- Keeps spilled sample from running between a steel end plate and the plastic cover that laps over it, on a bench mixer.
- Seen square to the plate (x toward the cover, y across), the plate's edge runs from (29.2, -83.5) through (99, 12.6) to (99, 83.5). The cover's rim runs parallel, 7 mm lower in x. The seal lies between these two lines.
- The cover's side walls are 83.9 mm either side of y 0; the seal must reach both.
- Gap between plate and lip when closed: 1.3 mm.
- During fitting the cover slides along x, held 0.8 mm further off the plate, and must not drag the seal.
- Meets water and 70% ethanol, 5 to 40 °C. 3,000 a year.

The gap is 1.3 mm closed and 1.3 + 0.8 = 2.1 mm while the cover slides on. A 2 mm strip therefore just passes under the moving lip and is then squeezed by a third. Closed-cell foam takes that squeeze with little force and doesn't soak up the spill; its adhesive back keeps it on the plate.

The strip is one bent band, 167.8 mm across, so there is no joint at the crease and both ends meet the cover's side walls. It is 6 mm wide along x, which leaves 0.5 mm to the plate's edge and to the rim. On the sloping leg that is 6 × cos 36° = 4.9 mm across.

A steel-rule die cuts it from sheet, so the corners are rounded to 0.5 mm.

CAD program (OpenSCAD, mm):

```openscad
// Lip gasket. Seals the drive plate to the cover's lip from skirt to skirt, so that spills run off outside.

$fn = 96;

BODY_W = 167;
COVER_W = 173;
LIP_H = 26;

// the crown's edges at the near side and on top
FRONT_X = 46;
TOP_X = 118;
SLOPE = 36;
CREASE_Y = -COVER_W / 2 + (TOP_X - FRONT_X) / tan(SLOPE);

SKIRT_PLAY = 0.4;
LIP_LAP = 7;  // over the end plates
GASKET_W = 6;
GASKET_T = 2;  // the gasket is squeezed by a third
CORNER_R = 0.5;

// The rim of the cover's end wall from the near side to the far side, moved into the cover by depth.
function lip_line(depth, half = BODY_W / 2) =
    let (x = TOP_X - LIP_H + depth)
    [[x - (CREASE_Y + half) * tan(SLOPE), -half], [x, CREASE_Y], [x, half]];

function reversed(points) = [for (i = [len(points) - 1 : -1 : 0]) points[i]];

GASKET_OUTLINE = concat(
    lip_line((LIP_LAP + GASKET_W) / 2, BODY_W / 2 + SKIRT_PLAY),
    reversed(lip_line((LIP_LAP - GASKET_W) / 2, BODY_W / 2 + SKIRT_PLAY))
);

module strip() {
    // rounds the outer corners and the inner one at the crease
    offset(r = CORNER_R)
        offset(r = -2 * CORNER_R)
            offset(delta = CORNER_R)
                polygon(GASKET_OUTLINE);
}

module gasket() {
    linear_extrude(height = GASKET_T)
        strip();
}

gasket();
```
